We need the tilting bar of a wheel dresser: it sets the angle and guides the diamond slide. Datum: the hinge axis and the centre plane, bar level.

- Below it, a shaft at 0 and a roll at 50 ±0.002 mm, both 11.98 mm in diameter. Each has an M5 thread, 7 mm deep, facing up on the centre plane. The shaft also has a 3 mm dowel hole, 4.5 mm deep, 9 mm off the plane.
- Lugs 28 mm apart beside the hinge; a floor 8 mm below the axis. The bar swings to 60 degrees.
- Above it, a slide 71 mm long with its underside at 15.49 mm. Its way is 7 mm deep: an upright flank at -7.5 mm, and a flank leaning at 60 degrees that meets the roof at +10.5 mm. A closed groove in the roof, 54 x 6 x 2.5 mm, on the centre plane and midway along the slide, is there for an end stop.
- The chuck is 22.7 mm below the axis. The slide must stop clear of it.

Load: 50 N at the diamond, up to 78 mm out. Grit is present. 2,000 a year.

The rail guides and the seats set the angle, so both must be hard and true: the bar is O1, milled, hardened and ground, with the rail lapped to its slide. It is 71 mm long and 27.96 mm wide, which lets the lugs locate it sideways.

Both seats are 0.5 mm deep and ground in one holding, which fixes the 50 mm. M5 screws pass down through the rail; their 5 mm high heads sit in counterbores 6 mm deep, below the sliding face.

The rail is upright on one side and leans at 60 degrees on the other, to hold the slide down. A round relief in the acute corner clears the grinding wheel's edge.

An M4 screw from below is the end stop. Its tip stands 1.7 mm into the groove, and three turns draw it back below the rail's top. It sits 2 mm towards the roll from the bar's middle. At 60 degrees the slide then stops 1.4 mm above the chuck; with the stop in the middle it would strike.

The model, in CadQuery:

```python
"""Sine bar. Origin: the middle of the underside."""

from math import radians, tan
import cadquery as cq

M4, M5 = 4, 5
CLEAR = {M4: 4.5, M5: 5.5}
EDGE = 0.8  # chamfer on the block's four upright edges
DOWEL_D = 3
DOWEL_HOLE = 4.5
CENTRES = 50
PIVOT_BORE = 12
PLAY = 0.02  # ground fits, taken off the shaft and the bar's sides
ROLL_D = PIVOT_BORE - PLAY
SHAFT_DOWEL_Y = 9  # a dowel keys the shaft to the bar
CHANNEL = 28
ROOT_R = 0.5
BAR_L, BAR_W, BAR_T = 71, CHANNEL - 2 * PLAY, 9.5
SEAT_DEPTH = 0.5  # ground seats for shaft and roll
SEAT_Z = SEAT_DEPTH - ROLL_D / 2
BAR_CBORE, BAR_SINK = 9, 6
FLANK, LAND = 60, 0.6  # a land blunts the rail's acute edge and clears the mating corner
LEAN = 1 / tan(radians(FLANK))
WAY_NEAR, WAY_FAR, WAY_H, GAP = -7.5, 10.5, 7, 0.5  # the flanks at the roof; GAP is under the slide's legs
WAY_PLAY = 0.005  # at the upright flank: each slide is lapped to its own rail
RAIL_TOP, RAIL_NEAR, RAIL_FOOT = BAR_T + GAP + WAY_H, WAY_NEAR + WAY_PLAY, WAY_FAR - (WAY_H + GAP) * LEAN
RELIEF = 2  # a round groove in the acute corner clears the grinding wheel's edge
STOP_X = 2  # off centre, so that at 60 degrees the slide stops clear of the chuck
STOP_SCREW_L, STOP_PROUD, STOP_CBORE, STOP_MOUTH = 12, 1.7, 8, 3  # the tip draws back into a plain mouth
STOP_NECK = 2.5  # plain under the head, for the screw's fillet and thread run-out
STOP_SINK = RAIL_TOP + STOP_PROUD - STOP_SCREW_L


def pair(pitch):
    return -pitch / 2, pitch / 2


land = WAY_FAR - LAND * LEAN
rail = (
    cq.Workplane("YZ")
    .polyline([(RAIL_NEAR, BAR_T), (RAIL_FOOT, BAR_T), (land, RAIL_TOP - LAND), (land, RAIL_TOP), (RAIL_NEAR, RAIL_TOP)])
    .close()
    .extrude(BAR_L / 2, both=True)
)
relief = (
    cq.Workplane("YZ")
    .transformed(offset=(RAIL_FOOT, BAR_T, 0), rotate=(0, 0, FLANK / 2))
    .center(RELIEF, 0)
    .slot2D(2 * RELIEF, RELIEF)
    .extrude(BAR_L, both=True)
)
seats = (
    cq.Workplane("XZ")
    .pushPoints([(x, SEAT_Z) for x in pair(CENTRES)])
    .circle(ROLL_D / 2)
    .extrude(BAR_W, both=True)
)
bar = (
    cq.Workplane("XY")
    .box(BAR_L, BAR_W, BAR_T, centered=(True, True, False))
    .edges("|Z")
    .chamfer(EDGE)
    .union(rail)
    .edges(cq.selectors.NearestToPointSelector((0, RAIL_NEAR, BAR_T)))
    .fillet(ROOT_R)
    .cut(relief)
    .cut(seats)
)

# from the top: bar screws, mouth of the stop screw
bar = (
    bar.copyWorkplane(cq.Workplane("XY", origin=(0, 0, RAIL_TOP)))
    .pushPoints([(x, 0) for x in pair(CENTRES)])
    .cboreHole(CLEAR[M5], BAR_CBORE, BAR_SINK)
    .pushPoints([(STOP_X, 0)])
    .hole(CLEAR[M4], STOP_MOUTH)
)

# from the underside: shaft dowel, stop screw
bar = (
    bar.copyWorkplane(cq.Workplane("XY"))
    .pushPoints([(-CENTRES / 2, SHAFT_DOWEL_Y)])
    .circle(DOWEL_D / 2)
    .cutBlind(SEAT_DEPTH + DOWEL_HOLE)
    .pushPoints([(STOP_X, 0)])
    .circle(M4 / 2)
    .cutThruAll()
    .pushPoints([(STOP_X, 0)])
    .circle(STOP_CBORE / 2)
    .cutBlind(STOP_SINK)
    .pushPoints([(STOP_X, 0)])
    .circle(CLEAR[M4] / 2)
    .cutBlind(STOP_SINK + STOP_NECK)
)

result = bar
```
